- Job: hold the outer ring of a robot joint's output bearing, and give the customer's bracket its mounting face. Heights from the gear housing's front face, z 0.
- Bearing: 66 mm outside; it stands out of the housing to z 5, with a 0.15 mm shim, 62 to 65 mm across, on top.
- Gear housing: 80 mm across, eight M3 threads on a 73 mm circle from 0°, 5.6 deep. A 3 mm dowel stands 3 mm out at radius 36.5, 191.25°.
- Bracket: flat, with an 80 mm recess and eight M3 screws on the same circle, midway between the others. Its face may lie at z 7.5 at most.
- The output flange, 57 mm across from z 5.4 on, turns inside.
- Torque through the ring: 45 N·m at peak.
- Indoors; 1,000 a year.

The ring must press on the bearing before it meets the housing. Its 66.02 mm seat is therefore 5.12 mm deep, against 5.15 for bearing and shim, which gives 0.03 mm of nip. A lip 1.38 mm thick does the pressing. Its 57.8 mm bore leaves 0.4 mm round the flange.

I turn it from thick 7075-T6 tube, which wastes less than solid bar, and drill it from both faces. It is 6.5 mm thick, and the bracket's M3 threads use all of that.

The ring's own screws are sunk 3.3 mm, so their 3 mm heads stay under the face and the bracket lies flat. These 5.8 mm sinks leave only 0.6 mm of wall at the rim, and 0.3 between the chamfers at the face. The wall to the bearing's seat is just as thin, since the ring is only 7 mm wide there, so a screw circle of their own would not help.

At peak the circle carries 45 / 0.0365 = 1,230 N. With friction of 0.15, each of eight screws must clamp with about 1 kN.

The part in CadQuery (millimetres):

```python
"""Front ring."""

import math
import cadquery as cq

BODY_D = 80
FRONT_RING_T, FRONT_RING_BORE = 6.5, 57.8
BOLT_R, BOLT_COUNT = 36.5, 8
MOUNT_TURN = 180 / BOLT_COUNT  # the M3 mounting holes lie between the front screws
FRONT_SINK_D, FRONT_SINK_DEPTH = 5.8, 3.3
EDGE = 0.3
SEAM = 0.2
SEAT_PLAY = 0.02  # G6: seat over a ring that slides, is bonded or is clamped; g6: the flange under the output bearing's bore, 0.009 tight at 70 C
CLAMP_NIP = 0.03  # by which each ring of the output bearing and its shim stand proud of their seat
OUTPUT_SHIM_T = 0.15  # picked at assembly from 0.1 to 0.3, in steps of 0.02, to give that nip on a bearing 7.88 to 8 wide
THREADS = {2: (0.4, 2.4), 2.5: (0.45, 2.9), 3: (0.5, 3.4), 4: (0.7, 4.5)}  # ISO coarse: pitch, clearance hole
DOWEL_D, DOWEL_L = 3, 6  # ISO 2338
DOWEL_DEPTH = DOWEL_L / 2 + 0.2
DOWEL_TURN = MOUNT_TURN / 2
DOWEL_FREE = DOWEL_D + 0.02
OUTPUT_BEARING = (50, 66, 8, 56)  # crossed rollers, RA5008 UU C0, with a lip seal on each side
OUTPUT_SEAT_D = OUTPUT_BEARING[1] + SEAT_PLAY
BEARING_SUNK = 3  # depth of the output bearing in the gear housing


def around(radius, count, start=0):
    return [(radius * math.cos(a), radius * math.sin(a)) for a in (math.radians(start + 360 * k / count) for k in range(count))]


FRONT_SCREWS = around(BOLT_R, BOLT_COUNT)
MOUNT_HOLES = around(BOLT_R, BOLT_COUNT, MOUNT_TURN)
FRONT_DOWEL = around(BOLT_R, 1, DOWEL_TURN + 180)


def chamfered(corners):
    points = []
    for k, (r, z, *size) in enumerate(corners):
        for other in (corners[k - 1], corners[(k + 1) % len(corners)]) if size else ():
            share = size[0] / math.dist((r, z), other[:2])
            points.append((r + (other[0] - r) * share, z + (other[1] - z) * share))
        points += [] if size else [(r, z)]
    return points


def revolved(points):
    return cq.Workplane("XZ").polyline(points).close().revolve(360, (0, 0), (0, 1))


CLAMPED_W = OUTPUT_BEARING[2] + OUTPUT_SHIM_T - CLAMP_NIP
FRONT_RING_SECTION = [
    (OUTPUT_SEAT_D / 2, 0, EDGE), (BODY_D / 2, 0, SEAM), (BODY_D / 2, FRONT_RING_T, SEAM),
    (FRONT_RING_BORE / 2, FRONT_RING_T, SEAM), (FRONT_RING_BORE / 2, CLAMPED_W - BEARING_SUNK, EDGE),
    (OUTPUT_SEAT_D / 2, CLAMPED_W - BEARING_SUNK)]


def reamed(d, depth):
    """Blind reamed hole with a lead-in, up from z = 0, for subtracting."""
    pilot, bottom = reamer_pilot(d) / 2, depth + 0.6
    return revolved([
        (0, 0), (d / 2 + EDGE, 0), (d / 2, EDGE), (d / 2, depth),
        (pilot, depth), (pilot, bottom), (0, bottom + 0.36 * pilot)])


def reamer_pilot(d):
    return round(d - 0.2, 1)


ring = (
    revolved(chamfered(FRONT_RING_SECTION))
    .faces(">Z").workplane(origin=(0, 0, FRONT_RING_T))
    .pushPoints(FRONT_SCREWS).cboreHole(THREADS[3][1], FRONT_SINK_D, FRONT_SINK_DEPTH)
    .pushPoints(FRONT_SCREWS).cskHole(FRONT_SINK_D, FRONT_SINK_D + SEAM, 90, depth=SEAM)
    .pushPoints(MOUNT_HOLES).cskHole(3, 3 + 2 * EDGE, 90)  # M3
)
for x, y in FRONT_DOWEL:
    ring = ring.cut(reamed(DOWEL_FREE, DOWEL_DEPTH).translate((x, y, 0)))

result = ring
```
